A floor robot's wheel arms and brush deck all swing on one fixed 16 mm cross shaft, and this part holds one end of that shaft in the frame's side plate. The plate is 3 mm mild steel and its hole will be cut to suit; measured inward from the plate's outer face, the deck's bush flange begins at 22 mm, and on the outside an arm's flange begins 0.5 mm away. The shaft must neither turn nor creep, must come out for repair, and loads each end with about 300 N crosswise; both ends have to line up after the frame is welded, and 1,000 pieces are needed a year.

A 3 mm plate alone is too thin to hold a shaft square, so the boss gives it length. It is turned from S235 bar, which welds to the plate, 26 mm in diameter and 21.5 mm long. Flush with the plate outside, it stops 0.5 mm short of the deck's flange.

Over that length 300 N press with only 300 / (16 × 21.5) = 0.9 MPa. The 16 mm bore is turned 1 mm under size and reamed in line with its partner after welding, since the heat pulls the frame. A radial M5 hole 6 mm from the inner end takes a set screw, which holds the shaft and lets it go again. Both mouths of the bore have 0.5 mm chamfers to lead the shaft in.

The model, in CadQuery:

```python
"""Frame boss, with its bore as reamed after welding.

z = 0 is the inner end, toward the deck; z runs outward, and the plate's outer face lies at z = 21.5.
"""

import cadquery as cq

PLATE = 3
SHEET = 2
FRAME_Y = 186
FRAME_OUT = FRAME_Y + PLATE
SHAFT_D = 16
BOSS_SET = 6
BUSH_FLANGE = (24, 1)
END_PLAY = 0.5
DECK_Y = 162
DECK_OUT = DECK_Y + SHEET
TUBE_END = DECK_OUT + 2
FRAME_BOSS_D, FRAME_BOSS_Y = 26, TUBE_END + BUSH_FLANGE[1] + END_PLAY
FRAME_BOSS_L = FRAME_OUT - FRAME_BOSS_Y

bore_d = SHAFT_D

length, r, bore, mouth = FRAME_BOSS_L, FRAME_BOSS_D / 2, bore_d / 2, SHAFT_D / 2 + 0.5
boss = (
    cq.Workplane("XZ")
    .polyline([(mouth, 0), (r - 0.5, 0), (r, 0.5), (r, length - 0.5), (r - 0.5, length), (mouth, length), (bore, length - mouth + bore), (bore, mouth - bore)])
    .close()
    .revolve(360, (0, 0, 0), (0, 1, 0))
    .cut(cq.Workplane("YZ", origin=(r, 0, BOSS_SET)).circle(5 / 2).extrude(-(r - 2)))
)

result = boss
```
